Front half of the body of a 12 cm toy robot. It should feel like metal. Millimetres: x from the centreline, z from the floor; a rear half meets it at y = 0.

- Neck post: foot 7.4 wide, 6.0 deep, 1.6 thick, underside at z 64.8, with a 4.4 stem upward. It may not turn.
- Head: its 9.6 wide lip hangs to z 69.6 and tilts 16° about z 73.3.
- Shoulders at x ±15.7, z 57.5: brakes 10.6 across, reaching 7.1 inboard, with a 7.2 waist from 4.7 to 5.8. Outboard, retaining rings with a 10.5 flange, 1.1 thick, then a 9.5 neck to 2.2.
- Hips at x ±11.6, z 38.3: 8.8 balls in spherical liners of radius 6.0, the front half of each with an upright key 2.4 wide, reaching 1.5 forward from the seam and up to 7.4 above centre. The 3.9 legs swing 81° forward.
- Any limb may be pulled with 90 N.
- 200,000 a year.

The body has to be heavy, carry detail and hold five joints in line, so I die-cast it in zinc: 1.3 mm walls, down to 0.85 mm in the sunk belly and about 0.6 mm round the shoulder rings' flanges, with 2° of draft on ribs and posts, 1° in the hips' slots and the notches for the hip keys, and 0.5° in the neck's pocket and the screw holes. Without draft the notches, 1.6 mm deep, would drag on the die; 1° on their sides takes 0.03 mm of the 0.1 mm play. All seats open at the seam, so the die needs no slides for them.

The limbs must stay on even if the elastomer fails. Each hip's mouth is 7.9 mm and its forward slot at most 6.3 mm wide, both under the 8.8 mm ball. At the shoulders a 9.6 mm rim lies over the 10.5 mm flange.

The neck's pocket is only 0.05 mm clear all round, so that the head doesn't rock. When the head tilts, its lip comes down to about z 68.6, so I sink a dish to 68.3 in the collar.

Two posts on the centreline, at z 57.5 and 40, take 2 mm thread-forming screws from behind. Their 1 mm spigots locate the rear half. Chest plate, belt and studs are cast in.

The model, in FreeCAD:

```python
"""Torso front."""

import math
import FreeCAD as App
import Part
from FreeCAD import Vector

RIB_T = 1.1
DRAFT = 1.0  # on plates, sunk fields, the hips' slots and the notches for their keys; half of it in the neck's pocket
CAST_DRAFT = 2.0  # on ribs and posts
PLAY = 0.1  # a side, between pieces that locate or run on each other
REVEAL, REVEAL_DEPTH = 0.15, 0.35  # each half's share of the groove along a seam
FAR = 60
ZINC_PILOT_D = 1.75
POST_D, SPIGOT = 4.2, 1.0
NECK_STEM = 4.4
NECK_FOOT_W, NECK_FOOT_D, NECK_FOOT_T, NECK_FOOT_Z = 7.4, 6.0, 1.6, 64.8
NECK_FOOT_PLAY = 0.05  # snug, so that the head doesn't rock; a full-size foot gives under the torso's screws
TORSO_ROWS = [(32.3, 2.5, 1.8, 1.7, 2, 2.2), (33, 6.2, 4.7, 4.2, 1.9, 2.2), (35, 9.4, 8.1, 6.8, 1.8, 2.2), (38, 11.8, 10.8, 8.6, 1.75, 2.2), (42, 14.1, 12.6, 9.6, 1.9, 2.2),
              (46, 15.4, 13.7, 10.1, 2.05, 2.2), (50, 16.1, 14.3, 10.8, 2.1, 2.2), (54, 16.6, 14.4, 12.2, 2.1, 2.3), (58, 16.8, 13.9, 13.2, 2.1, 2.4), (61.5, 16.3, 12.6, 13, 2.1, 2.4),
              (64, 14.8, 10.8, 11.6, 2.1, 2.4), (66, 12.1, 8.7, 9.3, 2.1, 2.3), (67.5, 8.7, 6.3, 6.7, 2.1, 2.2), (68.3, 5.5, 4, 4.3, 2.1, 2.2)]
TORSO_WALL, BELLY_SUNK = 1.3, 0.45
BELLY_TOP, BELLY_BOTTOM = ((0, 48.9), (19, 55.2)), ((0, 41), (19, 47.5))  # arcs: x, z at the middle and at the side
CHEST_PLATE, CHEST_FIELD = ((3.0, 56.2), (6.0, 70)), ((2.0, 57.6), (4.0, 67.3))  # half width and z, below and above
CHEST_PLATE_UP, CHEST_FIELD_UP = 1.05, 0.55
STUDS = [((12.4, -8.3, 61.3), (0.52, -0.8, 0.3)), ((10.2, -9.7, 46.2), (0.5, -0.85, -0.15))]  # place, normal
STUD_R, STUD_UP, STUD_PROFILE = 3.1, 0.6, [(0, -0.3), (2.3, -0.3), (2.2, 0.1), (1.5, 0.9), (0.8, 1.1), (0, 1.15)]  # a disc with a knob on it
COLLAR_HALF, COLLAR_DEPTH, COLLAR_TOP, DISH_R, DISH_DEPTH = 7.7, 6.6, 69.1, 5.2, 0.8
TORSO_SCREWS = [(0, 57.5), (0, 40)]
BELT, BELT_UP = [(0, 41), (3, 41.15), (6, 41.6), (7.6, 42.2), (9.2, 40.8), (7, 37.6), (3.6, 36.9), (0, 36.7)], 0.6  # x, z of the plate between the pods
SHOULDER_X = 15.7
SHOULDER_Z = 57.5
SHOULDER_BOSS = [(6.9, 13), (5.75, 17.4), (5.35, 17.85)]  # radius, x
SHOULDER_RING = [(0, 0), (5.25, 0), (5.23, 1.1), (4.75, 1.1), (4.73, 2.1), (4.6, 2.2), (0, 2.2)]  # radius, distance out from the ball's centre
SHOULDER_LINER = [(0, -7.1), (5.3, -6.8), (5.3, -5.9), (3.6, -5.8), (3.6, -4.7), (5.3, -4.6), (5.3, 0), (0, 0)]
RING_PLAY = 0.05
SHOULDER_WEB_X = 14.2
HIP_X, HIP_Z, POD_R, POD_FRONT = 11.6, 38.3, 7.4, 8.1
HIP_LINER_R = 6.0
HIP_SLOT_W, HIP_SLOT_Z, HIP_OUT, HIP_CONE = 6.1, -1.9, 14, 21.5  # the opening below is a cone that leans outward
HIP_KEY_W, HIP_KEY_D, HIP_KEY_TOP, HIP_RIB_X = 2.4, 1.5, 7.4, 7.0
LEG_D = 3.9


def tan(degrees):
    return math.tan(math.radians(degrees))


def running(steps):
    """The running total of the steps, from 0."""
    run = [0.0]
    for step in steps:
        run.append(run[-1] + step)
    return run


def span(run, s):
    """The index of the last entry that s has reached."""
    return sum(r <= s for r in run) - 1


def oval(z, half, front, back, full_front, full_back):
    """A level section; fullness 2 is an ellipse and 4 nearly square. It starts at the middle of the back."""
    fine = []
    for k in range(481):
        t = math.radians(90 + 0.75 * k)
        c, s = math.cos(t), math.sin(t)
        depth, n = (front, full_front) if s < 0 else (back, full_back)
        r = (abs(c) ** n + abs(s) ** n) ** (-1 / n)
        fine.append(Vector(half * r * c, depth * r * s, z))
    run = running([(b - a).Length for a, b in zip(fine, fine[1:])])
    points = []
    for k in range(28):
        s = run[-1] * k / 28
        i = span(run, s)
        points.append(fine[i] + (fine[i + 1] - fine[i]) * ((s - run[i]) / (run[i + 1] - run[i])))
    curve = Part.BSplineCurve()
    curve.interpolate(Points=points, PeriodicFlag=True, Parameters=[float(k) for k in range(29)])
    return Part.Wire([curve.toShape()])


def faired(rows, out, count=22):
    """Rows at even steps on smooth curves through the given ones, moved out from the surface by out."""
    steps = [math.hypot(b[0] - a[0], b[2] - a[2]) for a, b in zip(rows, rows[1:])]
    rates = [[(v - u) / h for u, v in zip(a, b)] for a, b, h in zip(rows, rows[1:], steps)]
    slopes = [rates[0], *([(p + q) / 2 for p, q in zip(a, b)] for a, b in zip(rates, rates[1:])), rates[-1]]
    run, moved = running(steps), []
    for i in range(count):
        s = run[-1] * i / (count - 1)
        k = min(span(run, s), len(steps) - 1)
        t, h = (s - run[k]) / steps[k], steps[k]
        row = [(1 + 2 * t) * (1 - t) ** 2 * a + t * (1 - t) ** 2 * h * p + t * t * (3 - 2 * t) * b + t * t * (t - 1) * h * q for a, b, p, q in zip(rows[k], rows[k + 1], slopes[k], slopes[k + 1])]
        way = [p + t * (q - p) for p, q in zip(slopes[k], slopes[k + 1])]
        rise = -out * way[2] / math.hypot(way[0], way[2])
        moved.append((row[0] + rise, *(row[j] + (out * math.hypot(way[0], way[j]) + way[j] * rise) / way[0] for j in (1, 2, 3)), *row[4:]))
    return moved


def outline(y, corners, inset, radius):
    """A polygon of (x, z) at y, moved in by inset; its corners run anticlockwise in x and z."""
    points = [Vector(x, y, z) for x, z in corners]
    ends = []
    for a, p, b in zip(points[-1:] + points[:-1], points, points[1:] + points[:1]):
        u, v = (p - a) / (p - a).Length, (b - p) / (b - p).Length
        m, n = Vector(-u.z, 0, u.x), Vector(-v.z, 0, v.x)
        inward = (m + n) / (1 + m.dot(n))
        if radius:
            centre, r = p + inward * radius, radius - inset
            ends.append((centre - m * r, centre - (m + n) * (r / (m + n).Length), centre - n * r))
        else:
            ends.append(p + inward * inset)
    if not radius:
        return Part.makePolygon(ends + ends[:1])
    edges = []
    for corner, following in zip(ends, ends[1:] + ends[:1]):
        edges.append(Part.Arc(*corner).toShape())
        edges.append(Part.LineSegment(corner[2], following[0]).toShape())
    return Part.Wire(edges)


def prism(y, corners, depth, draft=0.0, radius=0.0):
    """A polygon of (x, z) at y, extruded toward the front; it narrows by the draft."""
    return Part.makeLoft([outline(y, corners, 0, radius), outline(y - depth, corners, depth * tan(draft), radius)], True, True)


def block(x0, x1, z0, z1, depth, draft=0.0):
    return prism(0, [(x0, z0), (x1, z0), (x1, z1), (x0, z1)], depth, draft)


def side_prism(corners, half):
    """A polygon of (y, z), extruded from -half to half in x."""
    points = [Vector(-half, y, z) for y, z in corners]
    return Part.Face(Part.makePolygon(points + points[:1])).extrude(Vector(2 * half, 0, 0))


def frame(at, x_dir, z_dir):
    return App.Placement(at, App.Rotation(x_dir, z_dir.cross(x_dir), z_dir, "ZXY"))


def turned(profile, place=App.Placement()):
    """A profile of (radius, height), revolved about the placement's z axis."""
    points = [place.multVec(Vector(r, 0, h)) for r, h in profile]
    face = Part.Face(Part.makePolygon(points + points[:1]))
    return face.revolve(place.Base, place.Rotation.multVec(Vector(0, 0, 1)), 360)


def along_x(y=0.0, z=0.0, x=0.0):
    return frame(Vector(x, y, z), Vector(0, 1, 0), Vector(1, 0, 0))


def along_y(x=0.0, z=0.0, y=0.0):
    return frame(Vector(x, y, z), Vector(0, 0, 1), Vector(0, 1, 0))


def beyond_y(y, side):
    return Part.makeBox(4 * FAR, 2 * FAR, 4 * FAR, Vector(-2 * FAR, y + (side - 1) * FAR, -2 * FAR))


def stem_room(place, stem_d, swing, length):
    """What a stem sweeps when it swings about the placement's origin."""
    r = (stem_d / 2 + PLAY) / math.cos(math.radians(swing))
    return turned([(0, 0), (r, 0), (r + length * tan(swing), length), (0, length)], place)


def both_sides(shape):
    return [shape, shape.mirror(Vector(0, 0, 0), Vector(1, 0, 0))]


def both_hips(shape):
    """A shape about the left ball's centre, put at the left hip and mirrored at the right one."""
    left, right = both_sides(shape)
    return [left.translated(Vector(HIP_X, 0, HIP_Z)), right.translated(Vector(-HIP_X, 0, HIP_Z))]


def screw_post(place, length, draft=DRAFT, d=POST_D):
    """The post that a screw bites in: it rises from the shell below the seam, and its spigot locates the other shell."""
    return turned([(0, SPIGOT), (d / 2 - 0.3, SPIGOT), (d / 2, SPIGOT - 0.3), (d / 2 + length * tan(draft), -length), (0, -length)], place)


def pilot(place, top, depth, d):
    return turned([(0, top + 1), (d / 2 + 0.25, top + 1), (d / 2 + 0.25, top), (d / 2, top - 0.3), (d / 2 - 0.06, top - depth), (0, top - depth)], place)


def torso_skin(out):
    return Part.makeLoft([oval(*row) for row in faired(TORSO_ROWS, out)], True, False, False, 8)


def pods(out):
    """The hip pods: round from the front, and a little longer ahead of the seam than behind it."""
    centre = Vector(HIP_X, 0, HIP_Z)
    tip = Vector(0, POD_FRONT + out, 0)
    arc = Part.Ellipse(centre + tip, centre - Vector(POD_R + out, 0, 0), centre).toShape(0, math.pi)
    face = Part.Face(Part.Wire([arc, Part.LineSegment(centre - tip, centre + tip).toShape()]))
    return both_sides(face.revolve(centre, Vector(0, 1, 0), 360))


def rings(out):
    """The conical bosses round the shoulders."""
    start, end = SHOULDER_BOSS[0][1], SHOULDER_BOSS[-1][1]
    return both_sides(turned([(0, start), *((r + out, x + out / 10) for r, x in SHOULDER_BOSS), (0, end + 0.35 + out / 10)], along_x(0, SHOULDER_Z)))


def collar(out):
    sections = []
    for z, grow in ((66, 0.6), (COLLAR_TOP - 0.4, 0), (COLLAR_TOP, -0.5)):
        sections.append(Part.Wire([Part.Ellipse(Vector(0, 0, z), COLLAR_HALF + grow + out, COLLAR_DEPTH + grow + out).toShape()]))
    return Part.makeLoft(sections, True, True)


def belly_band():
    """The sunk band between chest and pelvis, as a prism that widens away from the seam."""
    (_, top), (wide, top_side) = BELLY_TOP
    (_, bottom), (_, bottom_side) = BELLY_BOTTOM
    sections = []
    for y, grow in ((1, 0), (-17, 18 * tan(DRAFT))):
        a = [Vector(-wide, y, top_side + grow), Vector(0, y, top + grow), Vector(wide, y, top_side + grow)]
        b = [Vector(wide, y, bottom_side - grow), Vector(0, y, bottom - grow), Vector(-wide, y, bottom_side - grow)]
        sections.append(Part.Wire([Part.Arc(*a).toShape(), Part.LineSegment(a[2], b[0]).toShape(),
                                   Part.Arc(*b).toShape(), Part.LineSegment(b[2], a[0]).toShape()]))
    return Part.makeLoft(sections, True, True)


def trapezium(sizes, draft):
    (low_half, low), (high_half, high) = sizes
    return prism(-4, [(-low_half, low), (low_half, low), (high_half, high), (-high_half, high)], 13, draft, 0.7)


def stud(at, way):
    """The disc's skirt runs back along the die's pull."""
    normal = Vector(*way)
    normal = normal / normal.Length
    origin = Vector(*at) + normal * STUD_UP
    circles = [Part.Wire([Part.makeCircle(STUD_R + grow, origin + Vector(0, back, 0), normal)]) for back, grow in ((0, 0), (5, 0.8))]
    knob = turned(STUD_PROFILE, frame(origin, Vector(normal.y, -normal.x, 0), normal))
    return Part.makeLoft(circles, True, True).fuse(knob)


def hip_slot(width, z):
    """The slot that a leg swings forward in, about its ball's centre; it narrows away from the seam."""
    sections = []
    for y in (0, -30):
        r = (width + 12 * tan(DRAFT)) / 2 + y * tan(DRAFT)
        a = [Vector(r, y, z), Vector(0, y, z + r), Vector(-r, y, z)]
        b = [Vector(-r, y, z - 30), Vector(0, y, z - 30 - r), Vector(r, y, z - 30)]
        sections.append(Part.Wire([Part.Arc(*a).toShape(), Part.LineSegment(a[2], b[0]).toShape(),
                                   Part.Arc(*b).toShape(), Part.LineSegment(b[2], a[0]).toShape()]))
    return Part.makeLoft(sections, True, True)


def hip_mouth(lean=HIP_OUT):
    """The cone that the left leg swings in, about its ball's centre."""
    lean = math.radians(lean)
    return stem_room(frame(Vector(0, 0, 0), Vector(0, 1, 0), Vector(math.sin(lean), 0, -math.cos(lean))), LEG_D, HIP_CONE, 25)


def hip_openings():
    return both_hips(hip_mouth()) + both_hips(hip_slot(HIP_SLOT_W, HIP_SLOT_Z))


def shoulder_seats():
    """The bore for liner and ring; its rim lies over the ring's flange."""
    r, (neck, step) = SHOULDER_LINER[1][0], (v + RING_PLAY for v in SHOULDER_RING[3])
    return both_sides(turned([(0, -7.8), (r, -7.8), *SHOULDER_LINER[2:6], (r, step), (neck, step + 0.02), (neck, 25), (0, 25)], along_x(0, SHOULDER_Z, SHOULDER_X)))


def neck_dish():
    floor, r = COLLAR_TOP - DISH_DEPTH, NECK_STEM / 2 + NECK_FOOT_PLAY
    return turned([(0, NECK_FOOT_Z + 1), (r, NECK_FOOT_Z + 1), (r, floor - 0.3), (DISH_R - 0.3, floor), (DISH_R, floor + 0.3), (DISH_R, COLLAR_TOP + 25), (0, COLLAR_TOP + 25)])


def hip_key(play=0.0):
    """The room for a front liner's key, about its ball's centre; it narrows away from the seam."""
    return block(-HIP_KEY_W / 2 - play, HIP_KEY_W / 2 + play, HIP_LINER_R - 1, HIP_KEY_TOP + 4 * play, HIP_KEY_D + play, DRAFT)


inside = torso_skin(-TORSO_WALL / 2 - 0.1)
half = torso_skin(0)
half = half.cut(belly_band().cut(torso_skin(-BELLY_SUNK)))
half = half.fuse([*pods(0), *rings(0), collar(0)])
chest_top = side_prism([(0, 50), (0, COLLAR_TOP - 0.3), (-20, COLLAR_TOP - 1.2), (-20, 50)], 20)
half = half.fuse(torso_skin(CHEST_PLATE_UP).common(trapezium(CHEST_PLATE, DRAFT)).common(chest_top))
half = half.cut(trapezium(CHEST_FIELD, -DRAFT).cut(torso_skin(CHEST_FIELD_UP)))
belt = [*BELT, *((-x, z) for x, z in BELT[-2:0:-1])]
half = half.fuse(torso_skin(BELT_UP).common(prism(-4, belt[::-1], 13, DRAFT)))
for at, way in STUDS:
    half = half.fuse(both_sides(stud(at, way)))

# The collar's top leans for draft; a groove runs along the seam
half = half.cut(side_prism([(-y, COLLAR_TOP - y * tan(DRAFT) - 0.01 + up) for y, up in ((-20, 0), (20, 0), (20, 5), (-20, 5))], FAR))
half = half.common(beyond_y(0, -1))
half = half.cut(beyond_y(-REVEAL, 1).cut([torso_skin(-BELLY_SUNK - 0.25), *pods(-REVEAL_DEPTH), *rings(-REVEAL_DEPTH), collar(-REVEAL_DEPTH)]))
half = half.cut(torso_skin(-TORSO_WALL))

# Ribs for the liners and the neck post's foot
rib_x, key_z = SHOULDER_X + SHOULDER_LINER[3][1], HIP_Z + HIP_LINER_R + 0.1
ribs = [block(-4.8, 4.8, NECK_FOOT_Z - 1.2, 70, 16, -CAST_DRAFT)]
for x0, x1, z0, z1 in ((rib_x, rib_x + RIB_T, SHOULDER_Z - 5.8, 70), (SHOULDER_WEB_X, 19, SHOULDER_Z - 6.6, 70), (HIP_RIB_X, HIP_RIB_X + RIB_T, 28, key_z + 0.5), (HIP_RIB_X - 0.1, 18, key_z, key_z + RIB_T)):
    ribs += both_sides(block(x0, x1, z0, z1, 16, -CAST_DRAFT))
for rib in ribs:
    half = half.fuse(rib.common(inside))
half = half.cut(both_sides(Part.makeSphere(HIP_LINER_R, Vector(HIP_X, 0, HIP_Z), Vector(0, 1, 0))))
half = half.cut(both_hips(hip_key(PLAY)))
half = half.cut([*shoulder_seats(), neck_dish()])
snug = NECK_FOOT_PLAY
half = half.cut(block(-NECK_FOOT_W / 2 - snug, NECK_FOOT_W / 2 + snug, NECK_FOOT_Z - snug, NECK_FOOT_Z + NECK_FOOT_T + snug, NECK_FOOT_D / 2 + snug, DRAFT / 2))
for opening in hip_openings():
    half = half.cut(opening)

# Two screws from behind
for x, z in TORSO_SCREWS:
    screw = along_y(x, z)
    half = half.fuse(screw_post(screw, 16, CAST_DRAFT).common(inside))
    half = half.cut(pilot(screw, SPIGOT, 7.3, ZINC_PILOT_D))

result = half.removeSplitter()
Part.show(result)
```
